- A folding arm is held open by a sprung saddle that slides vertically through a deck plate. This part holds the spring down and keeps the saddle upright.
- Datum: the saddle's axis at the deck's top face, z up; x runs along the arm.
- Deck: 2 mm thick, with an opening of 12.6 × 26.6 mm, long side across the arm, and two 2.4 mm screw holes on x, 13 mm either side of the axis. The arm's tube passes 3 mm below the deck.
- Saddle: a flange of 16 × 26 mm, from z 2 to 4 at rest, and a 5 mm stem up to z 20.5. It must rise 2.5 mm and stop there.
- Spring: 9 mm outside, round the stem. Its lower end rests at z −3, its working length is 16 mm, and it gives 41 N, rising to 55 N with the saddle up.
- On the axis, 35 mm is free above the deck.
- Needed: 200 a year.

Three jobs meet on one axis: a stop for the flange, a seat for the spring and a bearing for the stem. I stack them in one stepped housing. Sintered nylon makes its nested hollows without a tool and slides well on the stem.

The lowest chamber is 16.6 × 26.6 mm inside. Its roof is at 6.5 mm, so the flange stops after exactly 2.5 mm. Above it a 9.8 mm bore ends at 13 mm, which sets the spring to 16 mm.

The stem then runs in a 5.6 mm bore from 13 to 20 mm. With the saddle also guided in the deck's opening, the two guides lie about 13 mm apart, and the saddle cannot cock and jam.

Walls are 1.4 mm. Two ears, 13 mm either side of the axis, take thread-forming screws from below at about 27 N each. Their 1.8 mm heads fit in the 3 mm over the tube.

The part in OpenSCAD (millimetres):

```openscad
// Clip guide. Seats the spring, and guides the saddle's stem far enough above the plate that it cannot cock.

$fn = 96;
eps = 0.01;

GAP = 12;  // the deck's underside lies GAP above the arm's axis; SADDLE_FLANGE, STEM_TOP and SPRING_SEAT count from that axis too
PLATE_T = 2;
DECK = GAP + PLATE_T;
PILOT_22 = 1.7;
REAR_CLIP_LIFT = 2.5;
SADDLE_L = 12;
SADDLE_W = 26;
SADDLE_FLANGE = DECK + 2;  // clear of the plate even as the frame gives, so that the spring bears on the tube
CLIP_PLAY = 0.3;
GUIDE_WALL = 1.4;
GUIDE_EARS = 13;
STEM_D = 5;
STEM_TOP = 34;
SPRING_D = 9;
SPRING_FITTED = 16;
SPRING_SEAT = 11;

length = SADDLE_L + 4 + 2 * CLIP_PLAY;
width = SADDLE_W + 2 * CLIP_PLAY;
roof = SADDLE_FLANGE - DECK + 2 + REAR_CLIP_LIFT;
seat = SPRING_SEAT + SPRING_FITTED - DECK;

module rounded_rectangle(x, y, r) {
    offset(r = r) square([x - 2 * r, y - 2 * r], center = true);
}

module slot(spacing, d) {
    hull()
        for (x = [-spacing / 2, spacing / 2])
            translate([x, 0]) circle(d = d);
}

difference() {
    union() {
        linear_extrude(roof + GUIDE_WALL) {
            rounded_rectangle(length + 2 * GUIDE_WALL, width + 2 * GUIDE_WALL, 3);
            slot(2 * GUIDE_EARS, 6);
        }
        cylinder(r = SPRING_D / 2 + 0.4 + GUIDE_WALL, h = seat + 2);
        cylinder(r = STEM_D / 2 + CLIP_PLAY + GUIDE_WALL, h = STEM_TOP - DECK);
    }
    translate([0, 0, -eps]) {
        linear_extrude(roof + eps) rounded_rectangle(length, width, 1.8);
        cylinder(r = SPRING_D / 2 + 0.4, h = seat + eps);
        cylinder(r = STEM_D / 2 + CLIP_PLAY, h = STEM_TOP - DECK + 2 * eps);
        for (x = [-GUIDE_EARS, GUIDE_EARS])
            translate([x, 0, 0]) cylinder(d = PILOT_22, h = roof + GUIDE_WALL + 2 * eps);
    }
}
```
